A wooden knob must spin at the end of a coffee grinder's crank arm without coming off, and this part is its axle. The arm is 2.3 mm thick, with a 0.5 mm washer on top; both have a 4.2 mm hole, and there is free room underneath. Taking the washer's top as datum, the knob has a 6.5 mm bore up to 19.7 mm, then a recess 12 mm across and 12 mm deep; the hand pushes sideways about 16 mm up, with 20 N in use and 37 N in a jam, water reaches the joint, and the yearly need is 40,000.

The axle has to be fixed tightly to the arm and yet leave the knob loose, so it gets a shoulder. The 6 mm shank stands on the washer and clamps it when the tail is riveted. Its length, 20.3 mm, gives the knob 0.6 mm of end play however hard the rivet is struck.

The 4 mm tail passes through washer and arm and is formed into a 6 mm rivet head, 1.2 mm thick, underneath. It is the weakest section: 37 × 16 / 6.3 = 94 MPa in bending, even if the shoulder gave no support.

The upper head is 10 mm across and 2 mm thick, with a rounded edge. It overlaps the bore by 1.75 mm a side and turns clear in the recess. Stainless 304 wire suits the water, and cold heading makes shank, tail and head with almost no waste, since the head is only 1.7 times the wire.

The part in CadQuery (millimetres):

```python
"""Knob pin."""

from math import acos, degrees, radians, sin
import cadquery as cq

washer_t = 0.5
arm_t = 2.3
knob_d = 28
foot_d = 14
foot_h = 1
throat_curve, belly_curve, crown_curve = 10, 24, 10  # radii of the pear shape, from the foot up
swell_angle = degrees(acos(1 - (knob_d - foot_d) / 2 / (throat_curve + belly_curve)))
knob_h = foot_h + (throat_curve + belly_curve) * sin(radians(swell_angle)) + crown_curve
recess_depth = 12
knob_float = 0.6
pin_d, pin_head_d, pin_head_h, pin_head_edge, tail_d, rivet_d, rivet_h = 6, 10, 2, 0.8, 4, 6, 1.2
pin_l = knob_h - recess_depth + knob_float

grip = washer_t + arm_t
pin = (
    cq.Workplane("XY", origin=(0, 0, pin_l))
    .circle(pin_head_d / 2)
    .extrude(pin_head_h)
    .faces(">Z")
    .edges()
    .fillet(pin_head_edge)
    .faces("<Z")
    .workplane()
    .circle(pin_d / 2)
    .extrude(pin_l)
    .faces("<Z")
    .workplane()
    .circle(tail_d / 2)
    .extrude(grip)
    .faces("<Z")
    .workplane()
    .circle(rivet_d / 2)
    .extrude(rivet_h)
    .faces("<Z")
    .edges()
    .fillet(1)
)

result = pin
```
